- Job: carry a robot's wrist from its elbow, with the wiring inside.
- Datum: the elbow seat, z = 0, on the arm's axis. The wrist seat is at z = 286.
- Elbow socket: Ø109, 11.5 mm deep. The band round its Ø116 shell ends 13.5 mm from the seat. Eight M5 screws on a 62 mm circle, first at 22.5°, reach 12 mm past the seat.
- Wrist socket: Ø73, 8.5 mm deep. The band round its Ø78 shell ends 10.5 mm from the seat. Eight M3 screws on a 34 mm circle, first at 22.5°, reach 7 mm past the seat.
- Each seat has a dowel hole at 0° on its screw circle: Ø4 at the elbow, Ø3 at the wrist.
- Both sockets must be watertight.
- Peak bending moment 204 N m at the elbow.
- An eight-wire cable with a 13 mm plug passes through.
- Mass counts against the shoulder drive.
- 500 a year.

A light, stiff tube with two different ends suits a hollow casting. A welded tube would need separate end pieces and truing afterwards. I cast it in A356 and turn the ends.

The body is Ø78 with a 5 mm wall. At 204 N m it bends at 204,000 / 19,700 = 10 MPa, so strength is ample. At the elbow it flares over 17 mm to an 8 mm long Ø116 collar, flush with the neighbouring shell.

Turned spigots of Ø108.94 and Ø72.94 centre the ends with 0.06 mm of play. Each has an O-ring groove 4 mm from its seat. The end floors are 11 mm thick, which gives the M5 screws 11 mm of thread and the M3 screws their full 7 mm. Pressed dowels set the angle.

Holes of Ø44 and Ø24 in the floors pass the cable plug and give the core support at both ends.

CAD program (FreeCAD, mm):

```python
"""Forearm."""

import FreeCAD as App
import Part
from FreeCAD import Vector
from math import cos, radians, sin, tan


class Bolts:
    """A circle of screws or pins: thread size, count, pitch circle and the angle of the first."""

    def __init__(self, m, count, pcd, start=0):
        self.m, self.count, self.pcd, self.start = m, count, pcd, start

    @property
    def angles(self):
        return [self.start + 360 * k / self.count for k in range(self.count)]

    @property
    def spots(self):
        return [polar(self.pcd / 2, angle) for angle in self.angles]


def polar(r, angle):
    return r * cos(radians(angle)), r * sin(radians(angle))


FOREARM = 392
FIT = 0.03  # clearance of pilots, off the shaft
PRESS = 0.02  # interference of dowels


class JointSize:
    """The two joint sizes, as size(large, small)."""

    def __init__(s, name):
        def size(large, small):
            return large if name == "Large" else small

        s.name = name
        s.shell_d = size(116, 78)
        s.port_end = size(68.5, 49.5)  # from the origin to the band on the port
        s.band_width = size(7, 5)
        s.seat_x = size(62, 44)
        s.socket_d = size(109, 73)
        s.coupling = size(Bolts(5, 8, 62, 22.5), Bolts(3, 8, 34, 22.5))
        s.dowel, s.dowel_len = Bolts(size(4, 3), 1, s.coupling.pcd), size(10, 6)
        s.dowel_in = s.dowel_len / 2 + 1  # pressed in
        s.cord = size(1.5, 1)  # of the O-rings on spigots, pilots and collars
        s.socket_depth = s.port_end + s.band_width - s.seat_x  # from a port's seat to the far edge of its band


LARGE, SMALL = JointSize("Large"), JointSize("Small")
ARM_WALL, ARM_END_T = 5, 11
COLLAR_LEN, FLARE_LEN, FLARE_R = 8, 17, 10
ARM_HOLE_D = {"Large": 44, "Small": 24}


def half_section(*corners):
    """Half section about z through corners (diameter, height); a third number rounds that corner."""
    points = [Vector(d / 2, 0, z) for d, z, *_ in corners]
    edges, last = [], points[0]
    for i in range(1, len(corners)):
        p, radius = points[i], corners[i][2:]
        if radius:
            r = radius[0]
            back = (points[i - 1] - p).normalize()
            ahead = (points[(i + 1) % len(points)] - p).normalize()
            half_angle = back.getAngle(ahead) / 2
            length = r / tan(half_angle)
            start, end = p + back * length, p + ahead * length
            middle = p + (back + ahead).normalize() * (r / sin(half_angle) - r)
            edges.append(Part.LineSegment(last, start).toShape())
            edges.append(Part.Arc(start, middle, end).toShape())
            last = end
        else:
            edges.append(Part.LineSegment(last, p).toShape())
            last = p
    edges.append(Part.LineSegment(last, points[0]).toShape())
    return Part.Face(Part.Wire(edges))


def spigot_groove(s, d, z):
    """O-ring groove round a spigot, centred on z: the cord is squeezed by a fifth."""
    width, bottom_d = 1.4 * s.cord, s.socket_d - 1.6 * s.cord
    return [(d, z - width / 2), (bottom_d, z - width / 2), (bottom_d, z + width / 2), (d, z + width / 2)]


def drill(bolts, z, direction, depth, d):
    """Holes into the arm from its end at z."""
    return [Part.makeCylinder(d / 2, depth, Vector(x, y, z), direction) for x, y in bolts.spots]


def spigot(s):
    """Corners of a spigot, with its end's edges chamfered by 1."""
    hole_d, d = ARM_HOLE_D[s.name], s.socket_d - 2 * FIT
    return [(hole_d, 1), (hole_d + 2, 0), (d - 2, 0), (d, 1), *spigot_groove(s, d, 4), (d, s.socket_depth)]


def arm_end(s, tube_d, flare):
    """Corners of one end of a cast arm, outside and inside, as (diameter, distance from its seat, radius)."""
    shoulder, bore = s.socket_depth, tube_d - 2 * ARM_WALL
    outside, inside = spigot(s), [(ARM_HOLE_D[s.name], ARM_END_T)]
    if s.shell_d == tube_d:
        return (outside + [(tube_d, shoulder)],
                inside + [(bore - 8, ARM_END_T, 3), (bore, shoulder + 10, 10)])
    collar = shoulder + COLLAR_LEN
    return (outside + [(s.shell_d, shoulder), (s.shell_d, collar, 3), (tube_d, collar + flare, FLARE_R)],
            inside + [(s.socket_d - 10, ARM_END_T, 3), (s.socket_d - 10, collar + 1, 3), (bore, collar + flare - 3, FLARE_R + ARM_WALL)])


def arm_section(length, tube_d, flare, far):
    """Half section of an arm with its spigots and its hollow."""
    halves = []
    for near_end, far_end in zip(arm_end(LARGE, tube_d, flare), arm_end(far, tube_d, flare)):
        halves.append(near_end + [(d, length - z, *radius) for d, z, *radius in reversed(far_end)])
    outside, inside = halves
    return half_section(*outside, *reversed(inside))


def make_arm(length, tube_d, flare, far):
    arm = arm_section(length, tube_d, flare, far).revolve(Vector(0, 0, 0), Vector(0, 0, 1), 360)
    holes = []
    for s, z, direction in ((LARGE, 0, Vector(0, 0, 1)), (far, length, Vector(0, 0, -1))):
        holes += drill(s.coupling, z, direction, ARM_END_T, s.coupling.m)
        holes += drill(s.dowel, z, direction, s.dowel_in, s.dowel.m - PRESS)
    return arm.cut(holes)


FOREARM_SIZES = (FOREARM - LARGE.seat_x - SMALL.seat_x, SMALL.shell_d, FLARE_LEN, SMALL)

result = make_arm(*FOREARM_SIZES)
Part.show(result)
```
